This plate carries a robot's junction board and connects the cable screens to earth. It stays in place when the front cover is drawn off. Datum: the middle of the board, seen from the front.

- Board: four M3 screws at (±48, -17) and (±48, 33), on 8 mm brass spacers that carry the screens' earth.
- Behind: a post with M4 threads at (-48, 1) and (-48, 56), on 15 mm spacers.
- In front: the cover's 1.5 mm sheet lies flat on the plate, but is open round the board. Four M4 x 6 screws come through it at (±67.5, -14) and (±67.5, 84).
- Two M3 flange nuts, 8 mm across, stand out behind the cover at (±40, 70).
- One M4 earth wire ends on the plate.
- The cover is flat to 79 mm on the left.
- Load: plugs pushed in by hand.
- 100 a year.

The plate is part of the earth path, so it is bare 5052 aluminium: anodising would insulate the brass spacers. It is flat, laser-cut, and then tapped and countersunk in a jig.

A thickness of 5 mm gives the cover's M4 x 6 screws 4.5 mm of thread after the sheet, without nuts that nobody could reach. The board's M3 and the earth wire's M4 are tapped in it too.

The outline, 151 x 126 mm with 4 mm corners, takes in all four cover screws and stays within the flat of the cover. The two screws into the post are countersunk, since the cover lies over the upper one. Two 14 mm holes clear the flange nuts with 3 mm all round, so the cover can be drawn straight off.

CAD program (CadQuery, mm):

```python
"""Board plate. Carries the junction board, and earths its screens."""

import cadquery as cq


def grid(dx, dy, x=0.0, y=0.0):
    """The corners of a rectangle; two points if one side is 0."""
    return list(dict.fromkeys((x + i * dx / 2, y + j * dy / 2) for i in (-1, 1) for j in (-1, 1)))


CLEARANCE = {2.5: 2.9, 3: 3.4, 4: 4.5, 5: 5.5, 6: 6.6, 8: 9}  # ISO 273 medium
FLAT_HEAD = {3: 6.3, 4: 9.4}  # ISO 7046, to the sharp edge
PLATE_EARTH = (38, -18)
BOX_Z0 = 22
BOX_Z1 = 215
BOX_STUDS = [(x, z) for x in (-40, 40) for z in (BOX_Z0 + 11, BOX_Z1 + 19)]
PANEL_SCREWS = grid(135, 98, y=199)
PANEL_W, PANEL_Z0, PANEL_Z1, PANEL_T = 151, 130, 256, 5
PLATE_SCREWS = [(-48, 165), (-48, 220)]
JUNCTION_Z = 164
JUNCTION_SCREWS = grid(96, 50, y=8)

part = (
    cq.Workplane("XY")
    .moveTo(0, (PANEL_Z0 + PANEL_Z1) / 2 - JUNCTION_Z)
    .rect(PANEL_W, PANEL_Z1 - PANEL_Z0)
    .extrude(PANEL_T)
    .edges("|Z")
    .fillet(4)
)

part = (
    part.faces(">Z")
    .workplane(origin=(0, 0, PANEL_T))
    .pushPoints([PLATE_EARTH, *((x, z - JUNCTION_Z) for x, z in PANEL_SCREWS)])
    .hole(4)
    .pushPoints([(x, z - JUNCTION_Z) for x, z in BOX_STUDS if z > PANEL_Z0])
    .hole(14)
    .pushPoints(JUNCTION_SCREWS)
    .hole(3)
    .pushPoints([(x, z - JUNCTION_Z) for x, z in PLATE_SCREWS])
    .cskHole(CLEARANCE[4], FLAT_HEAD[4], 90)
)

result = part
```
